In the roll axis of a robot's forearm, this shaft links a frameless motor to a strain wave reducer and runs at 5,100 rpm with 2.3 N m at peak. Measured back from the reducer's input face, which has a 34 mm spigot and six M3 threads on 27.5 mm, it carries parts of 40 mm bore: the motor's rotor from 15.5 to 25.5 mm, a spacer, a ball bearing from 40.5 to 47.5, a brake hub to 73.5 (its bore is round for the first 2 mm, then has two flats 38 mm apart), an encoder ring to 80.5 and a 6 mm ring nut, M40 × 1, that clamps them all. A cable tube, 20.6 mm over its end bush, passes through the middle; 40 shafts a year are wanted.

Everything slides on from the back, so the shaft is one 40 mm journal with a 43 mm shoulder at 15.5 mm and a thread at the far end. The nut presses the whole stack against that shoulder.

At the front, a recess 34 mm wide and 3 mm deep centres it on the reducer's spigot. The six screws go in from behind: their heads reach 27.5 + 5.5 = 33 mm across, so the bore is 34. Only the 5 mm flange narrows to 21, which still clears the cable tube's bush.

That leaves a 3 mm wall, and 2 mm under the flats. The flats run out through the thread, as the brake hub has to pass over it.

C45 bar gives this thin wall a firm bearing seat and a sound fine thread. It is turned and bored, then the flats are milled and the flange drilled.

The part in OpenSCAD (millimetres):

```openscad
// Rotor shaft.

$fn = 96;
eps = 0.01;

CLEAR_3 = 3.4;
ROLL_IN_SCREWS = [6, 27.5];  // count, bolt circle diameter

ROTOR_R = 19.99;
ROTOR_AF = 38;
ROTOR_FLATS = [-89.5, -49];
ROTOR_THREAD = [-88.5, -79.5];
ROTOR_SHAFT = [
    [10.5, 0, 0.5],
    [17, 0],
    [17, 3, 0.3],
    [21.5, 3, 0.5],
    [21.5, -15.5],
    [ROTOR_R, -15.5],
    [ROTOR_R, ROTOR_THREAD[0], 0.6],
    [17, ROTOR_THREAD[0], 0.5],
    [17, -5],
    [10.5, -5, 0.5]
];

// The point at distance c from corner p towards corner q.
function toward(p, q, c) =
    let (a = [p[0], p[1]], b = [q[0], q[1]])
    a + (b - a) * c / norm(b - a);

// The corners of a turned profile; [r, z, c] is cut back by c.
function chamfered(profile) =
    let (n = len(profile))
    [for (i = [0 : n - 1])
        let (p = profile[i])
        each (len(p) < 3
            ? [p]
            : [toward(p, profile[(i + n - 1) % n], p[2]),
               toward(p, profile[(i + 1) % n], p[2])])];

// A solid of revolution about z.
module lathe(profile) {
    rotate_extrude()
        polygon(chamfered(profile));
}

// Places on a bolt circle; start is in pitches.
module ring(count, d, start = 0.5) {
    for (k = [0 : count - 1])
        rotate([0, 0, (k + start) * 360 / count])
            translate([d / 2, 0, 0])
                children();
}

module rotor_flats() {
    for (i = [-1, 1])
        translate([i * (ROTOR_AF / 2 + 1), 0, (ROTOR_FLATS[0] + ROTOR_FLATS[1]) / 2])
            cube([2, 2 * ROTOR_R, ROTOR_FLATS[1] - ROTOR_FLATS[0]], center = true);
}

module rotor_shaft_holes() {
    ring(ROLL_IN_SCREWS[0], ROLL_IN_SCREWS[1])
        translate([0, 0, -5 - eps])
            cylinder(d = CLEAR_3, h = 5 + 2 * eps);
}

difference() {
    lathe(ROTOR_SHAFT);
    rotor_flats();
    rotor_shaft_holes();
}
```
